Two rings, one at each end of a permanent-magnet rotor, close the ends of the magnet rows and give the balancing machine metal to drill; that makes 40,000 a year. Each sits on a 30.05 mm shaft seat against a laminated core of 60 mm, whose magnets reach 67.4 mm, and it has to pass a 69.2 mm stator bore with the rotor. Together they must offset 66 g mm that key slots on one side of the shaft leave behind, centred about 68 mm aft of the front ring, with the rear ring at 71 mm, and the finished 2.7 kg rotor, running at up to 3,000 rpm, has to reach balance grade G2.5.

The ring lies against the ends of the magnets, so it must not be magnetic, or it would short their flux. Brass C260 does that, can be drilled and is heavy enough to be worth drilling. A flat ring is quickly stamped; the bore is then turned to 30, which leaves 0.05 of grip on the seat.

- The outside is 66, which covers most of the magnets' ends and stays 1.6 a side inside the stator bore.
- It is 3 thick. An 8 mm hole through it at 26 radius removes 1.28 g, or 33 g mm. One in each ring would give 67 g mm against the 66 asked, but only in sum. By moments, 66 x 68 / 71 = 63 g mm falls to the rear ring and 3 to the front, so one such hole in each would leave about 30 at either end, on opposite sides, where G2.5 allows about 10.
- The rear ring, which the program draws, therefore has two 8 mm holes through, 10 mm apart and astride the place opposite the key slots. They give 66 g mm against its 63, and leave 3 mm of metal to the rim and 2 between them. The front ring is the same without holes and goes on the shaft undrilled, so about 3 g mm is left at either end. The rear ring's two are drilled before it goes on: on the finished rotor the brake hub, 44.7 across, stands 0.35 into the path of an 8 mm drill at 26 radius, and the drill's point would run on into the core. Nothing keys the ring to the shaft, so it is lined up with the slots as it is pressed on; 5 degrees out costs 6 g mm. The balancing machine then sets the place and depth of the shallow holes that are still needed, about 3 g mm's worth in the front ring and whatever else it finds in either; a 6 mm drill at 26 radius passes the hub.
- One edge of the bore has a 0.5 chamfer to start the press fit.

CAD program (CadQuery, mm):

```python
"""Rear balance ring, with the two holes that offset the key slots; the front ring is the same without them. The finished rotor is balanced in these two rings to G2.5, 21 g mm in all, by drilling"""

import cadquery as cq

LEAD = 0.5  # lead-in chamfer
CORE_BORE = 30
RING_D, RING_T, TRIM_D, TRIM_X, TRIM_Y = 66, 3, 8, 5, 25.5  # the holes lie at 26 radius

ring = (
    cq.Workplane("XY")
    .circle(RING_D / 2)
    .circle(CORE_BORE / 2)
    .extrude(RING_T)
    .faces("<Z")
    .edges(cq.selectors.RadiusNthSelector(0))
    .chamfer(LEAD)
)

# drilled before the ring goes on the shaft; the front ring goes on without these
ring = (
    ring.faces(">Z")
    .workplane(origin=(0, 0, RING_T))
    .pushPoints([(-TRIM_X, -TRIM_Y), (TRIM_X, -TRIM_Y)])
    .hole(TRIM_D)
)

result = ring
```
